Job: to carry a keyboard's key plate flush in the housing's top. Datum: the middle of the plate's front edge, v up the slope, depths from its upper face.

- The plate is 383 x 143 x 1.9 mm. The opening round it is 383.8 x 143.8 mm, in a 1.9 mm aluminium panel.
- Three M3 studs under the plate, at v = 6 and x = 0 and ±175, are drawn down by nuts from below.
- At the rear, two spring tongues 26 mm wide, at x = -90 and 104, must press up under an edge. They leave the plate's underside at v = 132 and drop at 10 degrees to v = 149.
- Other parts under the plate lie within x = ±171, v = 14 to 168 (past 138, at least 5.5 mm deep), and must pass through as the plate slides 30 mm back and swings in.
- A hand may press 100 N on any edge of the plate.
- 3,000 are needed a year.

A single flat ring supports all four edges and sets the plate flush, since plate and panel are both 1.9 mm thick. It is laser cut from the same 1.9 mm aluminium 5052-H32 and tacked under the panel by TIG along its outer edge.

Outside it measures 399 x 159 mm, which laps 7.6 mm under the panel for the weld. The opening is 377 mm wide and runs from v = 12 to 140. The front land is 12 mm deep, for the nuts and three 4 mm stud holes. The sides and rear bear on 3 mm; at the rear, that leaves room for the hanging parts to slide in.

At v = 140 the tongues have dropped 1.4 mm and the ring is 1.9 mm thick, so they are sprung 0.5 mm against its lower edge.

For 100 N on 60 mm of a side, the lever to the weld is 9.5 mm: 950 N·mm on 36 mm³, or 26 MPa. At the front, where the land is deeper, the lever is 14 mm: 1,400 N·mm, or 39 MPa.

Both sums take an unbroken weld, and tacks are too weak. Over a third of the edge they leave 12 mm³, which makes 117 MPa at the front, while 5052 softened by welding yields at about 65 MPa. Before the ring is made, the tacks must be changed to a continuous fillet round the outer edge, 1.9 mm up the ring and 3 mm along the panel: its 1.6 mm throat gives 26 mm³, or 54 MPa at the front.

CAD program (CadQuery, mm):

```python
"""Ledge: the ring under the key plate. Z = 0 is its upper face, 1.9 mm below the plate's upper face."""

import cadquery as cq

alu_t = 1.9
plate_w = 383
plate_d = 143
ledge_lap = 8
ledge_front = 12
ledge_side = 3
front_studs = [(x, ledge_front / 2) for x in (-175, 0, 175)]

opening_d = plate_d - ledge_front - ledge_side

opening = (
    cq.Workplane("XY")
    .center(0, ledge_front + opening_d / 2)
    .rect(plate_w - 2 * ledge_side, opening_d)
    .extrude(-alu_t)
    .edges("|Z")
    .fillet(2)
)

studs = cq.Workplane("XY").pushPoints(front_studs).circle(2).extrude(-alu_t)

ledge = (
    cq.Workplane("XY")
    .center(0, plate_d / 2)
    .rect(plate_w + 2 * ledge_lap, plate_d + 2 * ledge_lap)
    .extrude(-alu_t)
    .edges("|Z")
    .fillet(2)
    .cut(opening)
    .cut(studs)
)

result = ledge
```
